In a servo's gear train, this wheel takes the motor's torque and passes it to a small pinion on the same axis. Levels are in mm from the floor below it.
- Driven by a 10-tooth motor pinion: module 0.3, 20°, shift 0.45, level 0.05 to 2.05, centres 10.5 apart.
- Reduction 6.1:1; backlash about 0.05.
- It carries a 15-tooth pinion (module 0.3, shift 0.6) that runs on a fixed pin. Inside the wheel the pinion's teeth are ground down to 4.9 across; above level 1.2 they are full, 5.46, and form a shoulder.
- It turns partly inside a slot 1.4 high and 18.8 across.
- Stall torque 0.15 N·m; 3,520 rpm; greased.
- 1,500 a year.

A 6.1:1 reduction from 10 teeth means 61. At module 0.3 these would want 10.65 mm centres, so a shift of −0.92 brings the wheel in to 10.5. Its tips then measure 18.35 mm, about 0.2 mm clear of the slot all round. A thickness of 1 mm leaves 0.2 mm above and below.

The tooth force is small: 25 mN·m at the motor over 1.5 mm is 17 N. Heat-treated 42CrMo4 at 30 HRC is enough, and a disc this thin avoids the distortion of hardening after cutting. It is turned, broached and hobbed.

The hole has the pinion's own tooth form, so torque passes through teeth rather than friction. It is 0.01 mm tight on the pinion's tips, which centres the wheel, and free on the flanks. A 5.1 mm countersink on the upper face lets the shoulder sit flat.

CAD program (CadQuery, mm):

```python
"""First wheel. It stands on its lower face, which lies 0.2 above the floor."""

import math
import cadquery as cq

STAGES = [(0.3, (10, 0.45), (61, -0.92)), (0.3, (15, 0.6), (56, -1.07)), (0.3, (12, 0.4), (58, -0.4)), (0.5, (12, 0.5), (39, -0.5))]
BACKLASH = [0.05, 0.05, 0.03, 0.02]  # of each mesh
WHEEL_Z = [(2.7, 3.7), (3.95, 5.2), (10.75, 13.5), (5.45, 10.5)]  # faces of the four wheels, counted from 2.5 below the floor
STUB_D = {1: 4.9, 2: 3.9, 3: 6.6}  # a pinion's teeth are ground down to this where they are pressed into a wheel
STUB_HOLE_D = {1: 4.2, 2: 3.2, 3: 5.4}  # pilot of the wheel's toothed hole
STUB_PRESS, STUB_FLANK_PLAY, STUB_MOUTH = 0.01, 0.02, 0.1  # tight on the tips only; the hole is countersunk to beyond them


def polar(r, a):
    return r * math.cos(a), r * math.sin(a)


def wheel_teeth(stage):
    module, _, wheel = STAGES[stage]
    return module, *wheel, BACKLASH[stage], 20


def tip_d(gear):
    module, teeth, shift, *_ = gear
    return round(module * (teeth + 2 + 2 * shift), 2)


def root_d(gear):
    module, teeth, shift, *_ = gear
    return module * (teeth - 2.5 + 2 * shift)


def half_tooth(gear, r):
    """Half the angle that an involute tooth spans at radius r."""
    module, teeth, shift, thinning, angle = gear
    pressure = math.radians(angle)
    local = math.acos(min(1, module * teeth / 2 * math.cos(pressure) / r))
    return (math.pi / 2 + 2 * shift * math.tan(pressure) - thinning / module) / teeth + math.tan(pressure) - pressure - math.tan(local) + local


def gear_outline(gear, outside=None):
    """Involute teeth, the first on +X."""
    teeth, root, tip = gear[1], root_d(gear) / 2, (outside or tip_d(gear)) / 2
    flank = [(r, half_tooth(gear, r)) for r in (root + (tip - root) * k / 6 for k in range(7))]
    pitch = 2 * math.pi / teeth
    outline = cq.Workplane("XY").moveTo(*polar(root, -flank[0][1]))
    for a in (i * pitch for i in range(teeth)):
        outline = (
            outline
            .spline([polar(r, a - h) for r, h in flank[1:]], includeCurrent=True)
            .threePointArc(polar(tip, a), polar(tip, a + flank[-1][1]))
            .spline([polar(r, a + h) for r, h in flank[-2::-1]], includeCurrent=True)
            .threePointArc(polar(root, a + pitch / 2), polar(root, a + pitch - flank[0][1]))
        )
    return outline.close()


def stub_socket(stage):
    """Teeth, pilot and outside diameter of the hole that a pinion is pressed into."""
    module, pinion, _ = STAGES[stage]
    return (module, *pinion, -STUB_FLANK_PLAY, 20), STUB_HOLE_D[stage], STUB_D[stage] - STUB_PRESS


def stub_mouth_d(stage):
    return STUB_D[stage] + 2 * STUB_MOUTH


def length(levels):
    return round(levels[1] - levels[0], 3)


stage = 0

thick = length(WHEEL_Z[stage])
socket, pilot, outside = stub_socket(stage + 1)

result = (
    gear_outline(wheel_teeth(stage))
    .extrude(thick)
    .cut(gear_outline(socket, outside).extrude(thick))
    .faces(">Z")
    .workplane(origin=(0, 0, thick))
    .cskHole(pilot, stub_mouth_d(stage + 1), 90)
)
```
